Job: hang a robot's right leg under its yaw servo and let it roll sideways. One a year.

Datum: the hip centre; x outward, y forward, z up, in mm. All discs are 22 across, with eight M2 threads on a 16 circle and 8 mm hubs up to 4 proud.
- Yaw disc: axis z, face at z 30, looking down.
- Roll discs: axis y, faces at y -61 (driven) and 24.5 (idler). The idler can be pushed 0.2 inward, and its screws draw it out to its seat. The leg's servos between them enter from below, and need a radius of 21 about the roll axis for their cases.
- The thigh's fork turns about x, 30° back to 90° forward. Its arms lie at x ±20 to 24, with hoods out to ±29.5 and tips 5 beyond the axis. They reach 12 fore and aft of the axis, widening to 17 by 16 below it in front and by 39 below it behind. It rolls with the leg, 15° inward and 45° outward; the controller holds the outward roll to 43° with the thigh 30° back, to 40° with it 40° forward, and to 29° at 90°.
- Three flat three-wire leads come down the front and are tied at z 18.

Stall torque is 2.5 N·m; standing on one leg gives 1.5 N·m.

A resin print suits a single piece with seats facing three ways. A 4 mm plate at z 22 to 26 clears the turning servo cases, and a 4 mm cheek hangs at each end with a sunk, hooded seat open at the bottom, so the leg slides up into it.

The driven cheek takes the roll torque. Just above its seat it is about 29 mm wide: 2500 / (4 × 29² / 6) = 4.5 MPa. From there a spine 18 mm wide and, with the plate, up to 8.5 mm deep carries the load to a 27 mm pad under the yaw disc. The torque twists them, most of all beside the cheek, where the spine is still low. The bare plate there, 34 × 4 mm, would see 2500 / (0.31 × 34 × 4²) = 15 MPa in shear, against some 50 / √3 = 29 MPa for a common resin of 50 MPa tensile strength. All eight yaw screws are used, with their heads sunk above the plate's underside, clear of the rolling leg.

The thigh's fork decides the rest. The plate's sides are relieved for its hoods at full outward roll. For the raised fork, the inner front edge is bevelled and the outer front corner is cut back to the spine. Slots in the front cheek take the leads' tie.

The model, in CadQuery:

```python
"""Roll yoke. Hangs under the yaw horn and carries the hip block between two cheeks, around the right hip's centre."""

import cadquery as cq

YAW_HORN_Z = 30
HIP_ROLL_Y = -40
HIP_IDLER_Y = 3.5
HORN_FACE = 21
HORN_PCD = 16
AX_HORN_FACE = 20.5
WIRE_D = 1.4
M2_HOLE = 2.2
M2_BORE = 4.6
PLAY = 0.2
LEAD_IN = 0.5
ARM_IN, ARM_OUT, SEAT_D, CHANNEL = 20, 24, 23, 8.6
HOOD_D, HOOD_TOP, HOOD_ROOF = 11.5, 29.5, 2
PELVIS_Z = YAW_HORN_Z + HORN_FACE
YOKE_TOP, YOKE_UNDER, YOKE_HALF, YOKE_TIP, YOKE_NECK, YOKE_PAD = 26, 22, 17, 3.5, 11, 27
YOKE_SLOT = (12, 3.2, 22.8)
SPINE_HALF, SPINE_TOP, SPINE_RAMP, YOKE_WAIST = 9, 30.5, 13, 14.5
FRONT_INNER, FRONT_OUTER, FRONT_START, YOKE_TIE_Z = (11, 21), (6, 12), 2, 18  # where the front cheek and the plate narrow
EAR_TOP = 7.5
TIE_HALF = 3.2
TIE_W = 2.5
TIE_T = 1


def mirrored(points):
    """The right half of an outline, closed by its mirror image."""
    return [*points, *[(-x, y) for x, y in reversed(points)]]


def prism(points, a, b):
    """Extrudes an outline in (x, z) from a to b along y."""
    return cq.Workplane("XZ", origin=(0, b, 0)).polyline(points).close().extrude(b - a)


def tongue(place, d, tip, z0, z1):
    """A round bar that runs on to the arm's tip at its full width."""
    r = d / 2
    return (
        cq.Workplane(place)
        .workplane(offset=z0)
        .moveTo(-r, tip)
        .lineTo(-r, 0)
        .threePointArc((0, -r), (r, 0))
        .lineTo(r, tip)
        .close()
        .extrude(z1 - z0)
    )


def horn_seat(body, place, tip):
    """Seat for a horn or idler that slides in from the arm's tip: a shoulder, five holes, and a channel for its nave under a hood."""
    inner = cq.Workplane(place).workplane(offset=ARM_IN)
    start = -SEAT_D / 4
    side = cq.Plane(place.origin, xDir=place.yDir, normal=place.xDir)
    lead_in = [(tip - LEAD_IN, HORN_FACE), (tip, HORN_FACE), (tip, HORN_FACE + LEAD_IN)]
    return (
        body.union(tongue(place, HOOD_D, tip, ARM_OUT, HOOD_TOP))
        .cut(inner.circle(SEAT_D / 2).extrude(HORN_FACE - ARM_IN))
        .cut(inner.center(0, (start + tip) / 2).rect(2 * SEAT_D, tip - start).extrude(HORN_FACE - ARM_IN))
        .cut(tongue(place, CHANNEL, tip, ARM_IN, HOOD_TOP - HOOD_ROOF))
        .cut(inner.polarArray(HORN_PCD / 2, 180, 180, 5).circle(M2_HOLE / 2).extrude(ARM_OUT - ARM_IN))
        .cut(cq.Workplane(side).polyline(lead_in).close().extrude(SEAT_D, both=True))
    )


ROLL_SEAT = cq.Plane((0, HIP_ROLL_Y, 0), xDir=(-1, 0, 0), normal=(0, -1, 0))
ROLL_IDLER_SEAT = cq.Plane((0, HIP_IDLER_Y, 0), xDir=(1, 0, 0), normal=(0, 1, 0))
TIE_BACK = ARM_OUT - AX_HORN_FACE - WIRE_D  # the wall that is left under a tie round three leads

rear, front = HIP_ROLL_Y - ARM_OUT, HIP_IDLER_Y + ARM_OUT
cheek, gusset = ARM_OUT - ARM_IN, 2
crown = [(YOKE_HALF - 1, YOKE_TOP), (YOKE_HALF, YOKE_UNDER)]
slot_w, slot_h, slot_z = YOKE_SLOT

yoke = prism(mirrored(crown), rear, front)
yoke = yoke.union(prism(mirrored([*crown, (YOKE_NECK, -YOKE_TIP)]), rear, rear + cheek))
front_cheek = [
    *crown,
    (YOKE_NECK, YOKE_UNDER),
    (YOKE_NECK, -YOKE_TIP),
    (-YOKE_NECK, -YOKE_TIP),
    (-YOKE_HALF, EAR_TOP),
    (-YOKE_HALF, YOKE_UNDER),
    (1 - YOKE_HALF, YOKE_TOP),
]
yoke = yoke.union(prism(front_cheek, front - cheek, front))
for y, way in ((rear + cheek, 1), (front - cheek, -1)):
    yoke = yoke.union(
        cq.Workplane("YZ")
        .polyline([(y, YOKE_UNDER), (y + way * gusset, YOKE_UNDER), (y, YOKE_UNDER - gusset)])
        .close()
        .extrude(YOKE_HALF - 1, both=True)
    )
yoke = yoke.cut(cq.Workplane("XZ", origin=(0, rear, slot_z)).rect(slot_w, slot_h).extrude(-cheek / 2))

# Pad and seat for the yaw horn, with its screws sunk clear of the rolling hip
pad_top = PELVIS_Z - ARM_IN
yoke = yoke.union(cq.Workplane("XY", origin=(0, 0, YOKE_TOP)).circle(YOKE_PAD / 2).extrude(pad_top - YOKE_TOP))
# A spine carries the roll servo's torque and the load of both cheeks to the pad
toe = rear + cheek / 2
yoke = yoke.union(
    cq.Workplane("YZ")
    .polyline([(toe, YOKE_TOP), (front, YOKE_TOP), (front - SPINE_RAMP, SPINE_TOP), (toe + SPINE_RAMP, SPINE_TOP)])
    .close()
    .extrude(SPINE_HALF, both=True)
)
yaw_seat = (
    cq.Workplane("XZ")
    .polyline([
        (0, YAW_HORN_Z),
        (SEAT_D / 2, YAW_HORN_Z),
        (SEAT_D / 2, pad_top - LEAD_IN),
        (SEAT_D / 2 + LEAD_IN, pad_top),
        (0, pad_top),
    ])
    .close()
    .revolve(360, (0, 0, 0), (0, 1, 0))
)
under = cq.Workplane("XY", origin=(0, 0, YOKE_UNDER))
screws = under.polarArray(HORN_PCD / 2, 0, 360, 8)
yoke = (
    yoke.cut(yaw_seat)
    .cut(under.circle(CHANNEL / 2).extrude(pad_top - YOKE_UNDER))
    .cut(screws.circle(M2_HOLE / 2).extrude(pad_top - YOKE_UNDER))
    .cut(screws.circle(M2_BORE / 2).extrude(PELVIS_Z - ARM_OUT - YOKE_UNDER))
)

# Relief for the thigh fork's tip and hood, with the leg rolled fully out
relief = [
    (YOKE_HALF, YOKE_UNDER),
    (YOKE_HALF, YOKE_TOP),
    (YOKE_WAIST, YOKE_TOP),
    (YOKE_WAIST, YOKE_TOP - 1),
    (YOKE_WAIST - 2, YOKE_UNDER + 1),
]
yoke = yoke.cut(prism(mirrored(relief), -HOOD_D, HOOD_D))

# The raised fork passes round the front: a bevel on the inner side, and the outer side cut back to the spine
low, high = FRONT_INNER
bevel = [(-YOKE_HALF, low), (-YOKE_WAIST, high), (-YOKE_WAIST, YOKE_TOP), (-YOKE_HALF, YOKE_TOP)]
yoke = yoke.cut(prism(bevel, HOOD_D, front))
low, high = FRONT_OUTER
corner = [
    (YOKE_HALF, FRONT_START),
    (YOKE_HALF, front),
    (SPINE_HALF, front),
    (SPINE_HALF, FRONT_START + YOKE_HALF - SPINE_HALF),
]
yoke = yoke.cut(cq.Workplane("XY", origin=(0, 0, high)).polyline(corner).close().extrude(YOKE_TOP - high))
yoke = yoke.cut(prism([(YOKE_NECK, low), (YOKE_NECK, high), (SPINE_HALF, high)], front - cheek, front))

# A tie holds the leg's three leads on the front cheek
tie_x = TIE_HALF + PLAY - TIE_T / 2
yoke = yoke.cut(
    cq.Workplane("XZ", origin=(0, front, YOKE_TIE_Z))
    .pushPoints([(-tie_x, 0), (tie_x, 0)])
    .rect(TIE_T + 2 * PLAY, TIE_W + 2 * PLAY)
    .extrude(cheek)
)
yoke = yoke.cut(
    cq.Workplane("XZ", origin=(0, front - TIE_BACK, YOKE_TIE_Z))
    .rect(2 * TIE_HALF, TIE_W + 2 * PLAY)
    .extrude(cheek - TIE_BACK)
)

yoke = horn_seat(yoke, ROLL_SEAT, YOKE_TIP)
yoke = horn_seat(yoke, ROLL_IDLER_SEAT, YOKE_TIP)

result = yoke
```
